On top of a robot's inner arm, right over the shoulder axis, a Ø124 mm opening lets a fitter reach the bolts that hold the arm. Please design what closes it.

Taking the shoulder axis as origin and x along the arm, the arm's top is flat to 78 mm either side of the middle, and its rear end is at x -95. M3 threads go through its 12 mm roof at x ±68, y ±54. A fixed cable bracket passes at least 45 mm above the arm's top.

The part turns with the arm and carries nothing, but hands and tools will land on it. It faces the operator, so it must look finished as made, and liquid from a spilled cup should run off. It comes off only for service. We build 400 robots a year.

Spilled liquid has to run off, so the lid is domed rather than flat. A moulded ABS shell gives that shape and a finished surface in one step.

Its body is 172 x 144 mm with 16 mm corners. That covers the opening and all four screws, and stays on the arm's flat top. The edges slope in at 25° to a height of 6 mm. Over the opening a shallow dome Ø124 rises another 5 mm, which also stiffens the 2.5 mm wall where nothing supports it.

Each screw sits in a round recess, slightly conical so that it leaves the mould. Its floor is 2.5 mm thick and rests on the arm, so tightening doesn't bend the shell. The recesses will hold a few drops.

The gate is on a small land, 6 x 1.3 mm, in the rear edge. The scar then stays off the seating face and faces away from the operator.

The model, in FreeCAD:

```python
"""Shoulder cap."""

import math
import FreeCAD as App
import Part
from FreeCAD import Vector


def tan(angle):
    return math.tan(math.radians(angle))


def both_sides(*points):
    return [(x, side * y) for x, y in points for side in (-1, 1)]


CLEAR = {3: 3.4, 4: 4.5, 5: 5.5, 6: 6.6, 8: 9, 10: 11, 12: 14}
CAP_WALL = 2.5
LID_OUTLINE, LID_H, LID_DOME_D, LID_DOME_H, LID_SCREWS = (-86, 86, 144, 16), 6, 124, 5, both_sides((-68, 54), (68, 54))
LID_GATE_W, LID_GATE_H = 6, 1.3  # a land in its sloping rear edge, on which the gate is trimmed


def inset(rectangle, wall):
    """A rectangle (x0, x1, width, corner radius) moved inward by wall."""
    x0, x1, width, r = rectangle
    return x0 + wall, x1 - wall, width - 2 * wall, max(r - wall, 0.5) if r else 0


def outline(rectangle, z):
    """A wire around a rectangle, rounded where it has a radius."""
    x0, x1, width, r = rectangle
    y = width / 2 - r
    parts, edges = [], []
    for k, (cx, cy) in enumerate([(x1 - r, y), (x0 + r, y), (x0 + r, -y), (x1 - r, -y)]):
        angles = [math.radians(90 * k + a) for a in (0, 45, 90)]
        parts.append([Vector(cx + r * math.cos(a), cy + r * math.sin(a), z) for a in angles])
    for part, following in zip(parts, parts[1:] + parts[:1]):
        if r:
            edges.append(Part.Arc(*part).toShape())
        edges.append(Part.LineSegment(part[-1], following[0]).toShape())
    return Part.Wire(edges)


def tapered(rectangle, z0, z1, draft):
    """An outline that shrinks by its draft on the way from z0 to z1."""
    top = inset(rectangle, abs(z1 - z0) * tan(draft))
    return Part.makeLoft([outline(rectangle, z0), outline(top, z1)], True, True)


def lid_body(wall):
    radius = (LID_DOME_D**2 / 4 + LID_DOME_H**2) / (2 * LID_DOME_H)
    top = LID_H - wall
    body = tapered(inset(LID_OUTLINE, wall * 1.1), 0, top, 25)
    body = body.makeFillet(4 - wall, [e for e in body.Edges if e.CenterOfMass.z > top - 0.01])

    ball = Part.makeSphere(radius - wall, Vector(0, 0, LID_H + LID_DOME_H - radius))
    dome = ball.common(Part.makeCylinder(LID_DOME_D / 2 + 2, 19, Vector(0, 0, 1)))
    body = body.fuse(dome).removeSplitter()

    for x, y in LID_SCREWS:
        body = body.cut(Part.makeCone(3.4 + wall, 3.7 + wall, LID_H, Vector(x, y, 0 if wall else CAP_WALL)))
    if not wall:
        rear = LID_OUTLINE[0]
        gate = tapered((rear, rear + 2, LID_GATE_W, 0), 0, LID_GATE_H, 3)
        body = body.fuse(gate).removeSplitter()
    return body


part = lid_body(0).cut(lid_body(CAP_WALL))
for x, y in LID_SCREWS:
    part = part.cut(Part.makeCylinder(CLEAR[3] / 2, CAP_WALL, Vector(x, y, 0)))

result = part.removeSplitter()
Part.show(result)
```
